This plate closes the underside of a three-armed aircraft's hub; the landing gear hangs from it. 100 a year, cheap, dry outdoor use. Live leads pass 1 mm below, so it must insulate.

Datum: hub centre, nose to −y; all fixings M3.
- Arms, 20 wide, at 90°, 210°, 330°: bolts at radii 58 and 108; posts at radii 88 and 110, 13.5 either side. Two more posts: (±62, 28).
- Webs square to 30° and 150° at 63, and to 270° at 85: tabs 12 x 2, centred 18 either side.
- Cage bolts: radius 106 at 70°, 110°, 250°, 290°.
- Electrical posts: (±30, −54), (0, 37), (±72, −25).
- Gear brackets: (±45, ±66.5).
- Controller ties, 3.6 x 1.2: 57 out along 30°, at −48.5, −25.5, −2.5, 20.5 across; mirrored. Inner places take two ties.
- A 4 mm loom rises at (0, −54).

Loads: 42 N lift at radius 450 on an arm; aircraft weight 50 N.

The plate must insulate, cost little and hold many holes in register, so I rout it from phenolic laminate in one flat piece. The landing gear loads it across its face, where stiffness goes with the cube of thickness: 3 mm is 3.4 times as stiff as 2 mm.

Three roots follow the arms out to radius 116, where they are 36 mm wide, and leave 4.4 mm of laminate beyond the outer post holes. A lip at the front and ears at the rear reach out to the cage bolts.

Web slots are 2.3 mm wide for the 2 mm tabs. The tie slots are 5.5 x 3.3 mm, so that the inner ones take two ties side by side, 2.4 mm together. A 30 x 14 mm window passes the loom. A 62 mm opening in the middle saves about 12 g. The laminate's strength under full arm load still has to be proved by test.

The model, in CadQuery:

```python
"""Lower plate."""

import math
import cadquery as cq

PLATE, THICK_PLATE = 2, 3  # sheet of the webs; sheet of this plate and of the landing gear's legs
HOLE = 3.2
SLOT = PLATE + 0.3  # takes the tab of another plate
RELIEF = 1.2  # corner radius of the tie slots
TIE_SLOT = (5.5, 3.3)
ARM_ANGLES = {"left": 210, "right": 330, "rear": 90}  # left and right as seen on the plan; the aircraft's own left is +x
ARM = 20
ARM_Z = 410
ROOT_BOLTS = (58, 108)
LOWER_Z = ARM_Z - ARM / 2 - THICK_PLATE
HUB_TIP, HUB_TIP_HALF, HUB_CORNER = 116, 18, 4
HUB_FRONT, HUB_LIP, HUB_WAIST, HUB_EAR = (48, -89), (40, -107), (55, 50), (46, 106)
ROOT_POSTS, ROOT_POST_OFFSET, SIDE_POST = (88, 110), 13.5, (62, 28)
LOWER_OPENING = 62
LOOM_WINDOW_Y, LOOM_WINDOW = -50, (30, 14)
SIDE_ANGLE, SIDE_WEB_R = 30, 63  # of the hub's right side, between two arms
WEB_STATIONS = {270: 85, SIDE_ANGLE: SIDE_WEB_R, 180 - SIDE_ANGLE: SIDE_WEB_R}  # direction: distance from the centre
WEB_TAB = 12
WEB_TAB_X = 18
RIB_ANGLES = (70, 110, 250, 290)
CAGE_BOLT_R = 106
SPLAY = 9
FOOT_Y = 131
SKID_Z = 12
BRACKET_SCREW = (45, 374)
BRACKET_HOLE_X = 5
ESC_PITCH = 23
ESC_MIDDLE = -14
ESC_TIE_R = 57
BOARD_POSTS = [(30, -54), (-30, -54), (0, 37)]
POWER_AT = (67, -40)
POWER_EAR_X = 5
POWER_EAR_PITCH = 30


def turned(point, angle):
    """A point of the plan, turned about the hub's centre."""
    x, y = point
    c, s = math.cos(math.radians(angle)), math.sin(math.radians(angle))
    return (x * c - y * s, x * s + y * c)


def both_sides(points):
    return [(side * x, y) for x, y in points for side in (1, -1)]


def four_corners(x, y):
    return both_sides([(x, -y), (x, y)])


LEAN = math.tan(math.radians(SPLAY))
BRACKET_Y = FOOT_Y + THICK_PLATE / 2 / math.cos(math.radians(SPLAY)) - (LOWER_Z - SKID_Z) * LEAN
HUB_POSTS = [turned((r, side * ROOT_POST_OFFSET), angle) for angle in ARM_ANGLES.values() for r in ROOT_POSTS for side in (1, -1)] + both_sides([SIDE_POST])
ROOT_HOLES = [turned((r, 0), angle) for angle in ARM_ANGLES.values() for r in ROOT_BOLTS]
CAGE_HOLES = [turned((CAGE_BOLT_R, 0), angle) for angle in RIB_ANGLES]
BRACKET_HOLES = four_corners(BRACKET_SCREW[0], BRACKET_Y - BRACKET_HOLE_X)
ROWS = {1: SIDE_ANGLE, -1: 180 - SIDE_ANGLE}  # right and left
SOCKET_POSTS = both_sides([(POWER_AT[0] + POWER_EAR_X, POWER_AT[1] + POWER_EAR_PITCH / 2)])
GUARD_POSTS = BOARD_POSTS + SOCKET_POSTS


def hub_plate(front):
    """The outline, with three arm roots and ears for the rear cage bolts; the holes for arm bolts and posts; the slots for the webs."""
    root = [turned((HUB_TIP, side * HUB_TIP_HALF), ARM_ANGLES["right"]) for side in (-1, 1)]
    half = [*front, *root, HUB_WAIST, HUB_EAR, (HUB_TIP_HALF, HUB_TIP)]
    hub = (
        cq.Workplane("XY")
        .polyline(half + [(-x, y) for x, y in reversed(half)])
        .close()
        .extrude(THICK_PLATE)
    )
    hub = hub.edges("|Z").filter(lambda e: abs(e.Center().y - HUB_WAIST[1]) < 0.1).fillet(20 * HUB_CORNER)
    hub = hub.edges("|Z").filter(lambda e: math.hypot(e.Center().x, e.Center().y) > HUB_TIP - 16).fillet(HUB_CORNER)
    hub = hub.cut(cq.Workplane("XY").pushPoints(HUB_POSTS + ROOT_HOLES).circle(HOLE / 2).extrude(THICK_PLATE))
    for angle, distance in WEB_STATIONS.items():
        tabs = [turned((distance, x), angle) for x in (WEB_TAB_X, -WEB_TAB_X)]
        hub = hub.cut(cq.Workplane("XY").pushPoints(tabs).slot2D(WEB_TAB + SLOT, SLOT, angle + 90).extrude(THICK_PLATE))
    return hub


plate = (
    hub_plate([HUB_LIP, HUB_FRONT])
    .cut(cq.Workplane("XY").circle(LOWER_OPENING / 2).extrude(THICK_PLATE))
    .cut(cq.Workplane("XY").pushPoints([(0, LOOM_WINDOW_Y)]).slot2D(*LOOM_WINDOW).extrude(THICK_PLATE))
)
for side, angle in ROWS.items():
    tie_slots = (
        cq.Workplane("XY")
        .transformed(rotate=(0, 0, angle))
        .pushPoints([(ESC_TIE_R, side * (ESC_MIDDLE + (k - 1.5) * ESC_PITCH)) for k in range(4)])
        .rect(*TIE_SLOT)
        .extrude(THICK_PLATE)
        .edges("|Z")
        .fillet(RELIEF)
    )
    plate = plate.cut(tie_slots)
plate = plate.cut(
    cq.Workplane("XY").pushPoints(CAGE_HOLES + GUARD_POSTS + BRACKET_HOLES).circle(HOLE / 2).extrude(THICK_PLATE)
)

result = plate
```
